Between a rover's body and its cargo box, a band must close the gap along both sides and round the front. Heights are from the floor, lengths forward from the rover's middle. It bonds to two side channels whose outer faces lie 178 mm from the centreline, from height 343 mm up, above a bend that starts at 339 mm, and from length −328 to 262 mm. The body below is 177 mm to each side and 347 mm to the front, with 33 mm corners. A front panel leaves room out to 350.5 mm, from height 271 mm up. A tinted window, its outer face at 178 and 348 mm, bonds inside the band from length 262 mm on; its lower edge is at 320 mm. A camera's lens, at length 337 mm and height 348 mm, must see the ground ahead. A matching rear band begins at −298 mm. Rain and knocks are usual; 50 are needed yearly.

One U-shaped strip avoids seams at the front, where they would show and leak. It is 2 mm 5052, laser-cut flat, bent round both corners and powder-coated. At 50 a year it needs no tool of its own.

The outer face lies 180 mm to each side and 350 mm to the front, so the inner face meets channels and window directly and clears the body by 1 mm. The corners have a 36 mm outside radius, concentric with the body's. The band is 90 mm high, from 272 to 362 mm, which gives 19 mm of overlap for the bond to the channels' flat faces.

At the front that height would block the camera. From length 262 mm the top edge therefore slopes down to 334 mm. The lens is then 14 mm above the edge and 13 mm behind it, so it sees down to about 47°. The window still overlaps the band by 14 mm.

CAD program (CadQuery, mm):

```python
"""Front skirt."""

import cadquery as cq

SKIN = 2
NOSE_X = 347
TUB_Y = 177
TUB_R = 33
SKIRT_Y, SKIRT_Z, SKIRT_TOP, SKIRT_DIP = 180, 272, 362, 334
RISER_FROM = -328
RISER_TO = 262


def wrap(x0, x1, within, z0, z1):
    """A band that runs from x0 round the end at x1 and back, so far within the skirt's face."""
    y, x = SKIRT_Y - within, x1 + SKIRT_Y - TUB_Y - within
    radius = TUB_R + SKIRT_Y - TUB_Y - within
    outside = (
        cq.Workplane("XY", origin=(x0, 0, z0))
        .box(x - x0, 2 * y, z1 - z0, centered=(False, True, False))
        .edges("|Z and >X")
        .fillet(radius)
    )
    inside = (
        cq.Workplane("XY", origin=(x0, 0, z0))
        .box(x - SKIN - x0, 2 * (y - SKIN), z1 - z0, centered=(False, True, False))
        .edges("|Z and >X")
        .fillet(radius - SKIN)
    )
    return outside.cut(inside)


x0 = RISER_FROM + 30.5
x1 = NOSE_X
dip = RISER_TO

dip_cut = (
    cq.Workplane("XZ")
    .polyline([
        (dip, SKIRT_TOP),
        (x1 - TUB_R - 9, SKIRT_DIP),
        (x1 + 10, SKIRT_DIP),
        (x1 + 10, SKIRT_TOP),
    ])
    .close()
    .extrude(SKIRT_Y, both=True)
    .edges(cq.selectors.NearestToPointSelector((x1 - TUB_R - 9, 0, SKIRT_DIP)))
    .fillet(25)
)

skirt = wrap(x0, x1, 0, SKIRT_Z, SKIRT_TOP).cut(dip_cut)

result = skirt
```
